Clamps a 356 mm diamond blade on its shaft. It is taken off at every blade change. 800 are made a year.

- Blade: 25.4 mm bore, with a drive-pin hole 28.6 mm off centre.
- Inner flange, on the blade's other side: 76 mm in diameter. A 25.35 mm boss stands 8 mm beyond its seat and centres the blade. It has an 8.5 mm hole, 28.6 mm off centre, for a drive pin.
- An M12 screw on the axis, with a 24 mm washer, squeezes the pack.
- The drive pin must stay with this part when the blade comes off.
- 9.6 Nm at 3,600 rpm, with shocks.
- The slab is 65 mm from the shaft's axis at full depth.
- Water and abrasive slurry.

A blade runs true when it is gripped on a ring near the edge of its flanges. The face is therefore relieved 1.5 mm deep out to 68 mm, which leaves a seat 4 mm wide at the 76 mm rim, opposite the inner flange's edge. At that diameter it clears the slab by 27 mm.

A 25.5 mm recess, 9 mm deep, swallows the 8 mm boss, so the flange always tightens on the blade and never on the boss. Behind it 5 mm of metal carries the screw's washer, with a 13 mm hole for the M12.

The drive pin is a grooved pin, 8 x 16 mm, pressed grooved end first into a drilled 8 mm hole, which would not surely hold a plain pin. It carries 9.6 Nm / 28.6 mm = 336 N, under 7 MPa in shear, so there is plenty left for shocks. The flange is turned from C45, which stands up to repeated clamping, and zinc plated. Seat and recess are cut in one chucking. The back tapers to save weight.

CAD program (CadQuery, mm):

```python
"""Outer flange."""

import cadquery as cq

FLANGE_D = 76
ARBOR_D, ARBOR_L, DRIVE_PIN_R, RELIEF_D, RELIEF = 25.35, 8, 28.6, 68, 1.5  # 1 in blade bore with drive-pin hole
OUTER_L = 14

OUTER_FLANGE = [(FLANGE_D / 2, 0), (FLANGE_D / 2, 5), (FLANGE_D / 2 - 3, 8), (22, OUTER_L - 1), (17, OUTER_L - 1), (16, OUTER_L)]

r = ARBOR_D / 2 + 0.075
result = (
    cq.Workplane("XZ")
    .polyline([*OUTER_FLANGE, (6.5, OUTER_L), (6.5, ARBOR_L + 1), (r, ARBOR_L + 1), (r, RELIEF), (RELIEF_D / 2, RELIEF), (RELIEF_D / 2, 0)])
    .close()
    .revolve(360, (0, 0, 0), (0, 1, 0))
    .faces(">Z")
    .workplane(origin=(0, 0, 0))
    .pushPoints([(-DRIVE_PIN_R, 0)])
    .hole(8)
)
```
